Cooling air in a power supply slips past the hot rectifier along the open left side. Block that way. Datum: x right from centre, y back from the front, z up from the underside; the air flows towards the front.

The lid's lining is at z 38.95 and is the only free surface to hold on to. Behind stands a capacitor can, x -34 to -4, with its front end at y 127.5; its vent needs 3.5 free. In front is a choke that ends at y 112.5 and reaches z 31.6. A film capacitor below fills x -4 to 15 up to z 20. Leads run along the left wall out to x -30. The rectifier's heat sink begins at x 15 and must stay open to the air.

The fan can press with 700 Pa. Parts nearby carry mains voltage, and the sink reaches about 95 °C. We need 100,000 a year.

The air has to be turned by something that insulates and stands heat, so the baffle is injection moulded in polycarbonate V0. Softer plastics such as ABS would sag near a 95 °C sink.

It is an L: a plate 1.2 thick across the flow, and a foot 10 deep stuck to the lid's lining. The plate's rear face is at y = 123.5, which leaves 4 before the capacitor's vent. The foot points forward, over the gap behind the choke.

The plate spans x = -29 to 15, from the leads to the heat sink. It hangs 27 down on the left but only 17.5 on the right, where it passes 1.5 over the film capacitor.

Its area is about 1,000 mm², so 700 Pa gives 0.7 N, little for a glued foot of 44 × 10. The mould parts at the plate's rear face, with 0.6° of draft along the foot.

The part in FreeCAD (millimetres):

```python
"""Air baffle. A plate across the air's way, stepped over a film capacitor; its foot, at z = 0, is stuck to the lid's lining.

The origin here is the brief's x -7, y 123.5, z 38.95: mid-width, at the plate's rear face, on the lining.
"""

import math

import FreeCAD as App
import Part
from FreeCAD import Vector

HEIGHT = 40
BAFFLE_W = 44
BAFFLE_H = 27
BAFFLE_STEP = (3, 17.5)
BAFFLE_T = 1.2
BAFFLE_FOOT = 10


def outline(y, inset):
    """The stepped plate's corners, with every side moved in by inset."""
    return [
        Vector(half - inset, y, -inset),
        Vector(-half + inset, y, -inset),
        Vector(-half + inset, y, -BAFFLE_H + inset),
        Vector(step - inset, y, -BAFFLE_H + inset),
        Vector(step - inset, y, -short + inset),
        Vector(half - inset, y, -short + inset),
    ]


half, (step, short) = BAFFLE_W / 2, BAFFLE_STEP
rear = Part.makePolygon(outline(0, 0), True)
front = Part.makePolygon(outline(-BAFFLE_FOOT, BAFFLE_FOOT * math.tan(math.radians(0.6))), True)
baffle = Part.makeLoft([rear, front], True, True)

profile = Part.makePolygon([
    Vector(-BAFFLE_W, -BAFFLE_T, -HEIGHT),
    Vector(-BAFFLE_W, -BAFFLE_T, -BAFFLE_T),
    Vector(-BAFFLE_W, -BAFFLE_FOOT, 0.1 - BAFFLE_T),
    Vector(-BAFFLE_W, -BAFFLE_FOOT, -HEIGHT),
], True)
space = Part.Face(profile).extrude(Vector(2 * BAFFLE_W, 0, 0))
corner = Vector(0, -BAFFLE_T, -BAFFLE_T)
edge = min(space.Edges, key=lambda e: e.CenterOfMass.distanceToPoint(corner))
space = space.makeFillet(0.5, [edge])

result = baffle.cut(space)
Part.show(result)
```
